- Axle of a small lever in a drone's release hook. It must turn with the lever, not in it.
- Datum: the lever's mid-plane. The lever is hardened steel, 8 mm thick, with a ground 6.000 mm bore and a hub at least 16 mm across.
- Both ends run in bronze bushes of 6.00 mm bore, from 4.15 to 9.0 mm on each side.
- Beyond them the housing closes at 9.7 mm, with a hole of at most 5 mm.
- Load: 311 N across the axis, shared by both bushes. Swing up to 70°, a few times a flight.
- Damp and dust; greased only at service.
- Needed: 1,600 a year.

One pin has to be tight in the middle and free at both ends, so it has two diameters. The middle is 6.012 mm. That 0.012 mm of interference loads the lever's hub with about 230 MPa (200,000 x 0.012/12, times 1.14 for a 16 mm hub), which hardened steel takes. The ends are 5.92 mm and run with 0.08 mm of clearance.

Both steps lie just inside the lever's faces, with a short taper that also leads the pin into the bore. No tight part can reach a bush.

The pin is turned from 420 stainless, hardened and then ground, because turning alone won't hold a 0.012 mm fit. Between the chamfers, each bush carries 156 N on about 5.9 x 4 mm, or 7 MPa.

At 17.6 mm long it stops 0.9 mm short of the housing's floor on each side. It is too thick for the hole there, so it needs no clip. The ends have 0.4 mm chamfers.

The model, in CadQuery:

```python
"""Pivot pin. Tight in its lever, running in both bushes."""

import cadquery as cq

LEAD_IN = 0.4
LEVER_T = 8
PIN_D = 6
PIN_L = 17.6
RUN = 0.08
PIN_PRESS = 0.012  # both faces are hardened and ground; the hub's hoop stress stays at 230 MPa
PIN_PROFILE = [
    ((PIN_D - RUN) / 2 - LEAD_IN, PIN_L / 2),
    ((PIN_D - RUN) / 2, PIN_L / 2 - LEAD_IN),
    ((PIN_D - RUN) / 2, LEVER_T / 2 - 0.2),
    ((PIN_D + PIN_PRESS) / 2, LEVER_T / 2 - 0.6),
]

pin = (
    cq.Workplane("XZ")
    .polyline([(0, -PIN_L / 2), *[(r, -z) for r, z in PIN_PROFILE], *PIN_PROFILE[::-1], (0, PIN_L / 2)])
    .close()
    .revolve(360, (0, 0, 0), (0, 1, 0))
)

result = pin
```
